- Carries a hold-down arm at its front end and turns it through 70 degrees.
- Distances run along the axis from the arm's middle, positive to the rear.
- Arm hub: −45 to 45 mm, bore 70, keyway 20 mm wide. Plates and screw heads reach −65.
- Two bearing units, bore 70, centred at 494 and 775. Their rings end at 819.5, and the front unit is already bolted up when the shaft goes in from the front.
- Lever hub: 630 to 694, bore 70, keyway 20 mm wide, in line with the arm's.
- An air cylinder pushes 3016 N on the 210 mm lever: 633 N m.
- Radial load at the arm, if it is blocked: 745 N at its wheel plus about 350 N of its own weight, so 1.1 kN.
- Indoors. 120 a year.

Everything on this shaft has a 70 mm bore, and the shaft has to pass through the front bearing on its way in. So it is one straight diameter, 69.98 mm, and 900 mm long from −70 to 830. Nothing behind that bearing could be thicker and still go in.

The arm overhangs the front bearing by 494 mm. That gives 1.1 kN × 0.494 m = 543 N m, or 16 MPa of bending there. Torsion adds 633 N m/67.3 cm³ = 9 MPa. Plain C45 is ample.

Two key seats, 20 mm wide and 7.5 mm deep, lie on the same side. The arm's is 80 mm long and the lever's 56. At the shorter one the key presses 18.1 kN on a side wall of 36 × 6 mm, or 84 MPa.

The bar is turned, its key seats milled and its surface ground, so that bearings and hubs slide on with little play. The ends have 2 mm chamfers to lead them in. Paint covers only what lies between the seats.

The model, in CadQuery:

```python
"""Arm shaft."""

import cadquery as cq

TIGHT = 0.02  # interference of the seats of rolling bearings, bushes and keys
SLIP = 0.02  # play of a keyed hub on its shaft
ARM_SHAFT_D = 70
POST_Y1 = 830
LEVER_Y = 660

KEYS = {70: (20, 12, 7.5)}


def key_seat(d, z, length):
    width, height, depth = KEYS[d]
    return (
        cq.Workplane("YZ", origin=(d / 2 - depth, 0, z))
        .slot2D(length, width - TIGHT, 90)  # P9
        .extrude(height)
    )


ARM_KEY, LEVER_KEY = (0, 80), (LEVER_Y, 56)

shaft = (
    cq.Workplane("XY", origin=(0, 0, -70))
    .circle((ARM_SHAFT_D - SLIP) / 2)
    .extrude(POST_Y1 + 70)
    .faces("<Z or >Z")
    .edges()
    .chamfer(2)
    .cut(key_seat(ARM_SHAFT_D, *ARM_KEY))
    .cut(key_seat(ARM_SHAFT_D, *LEVER_KEY))
)

result = shaft
```
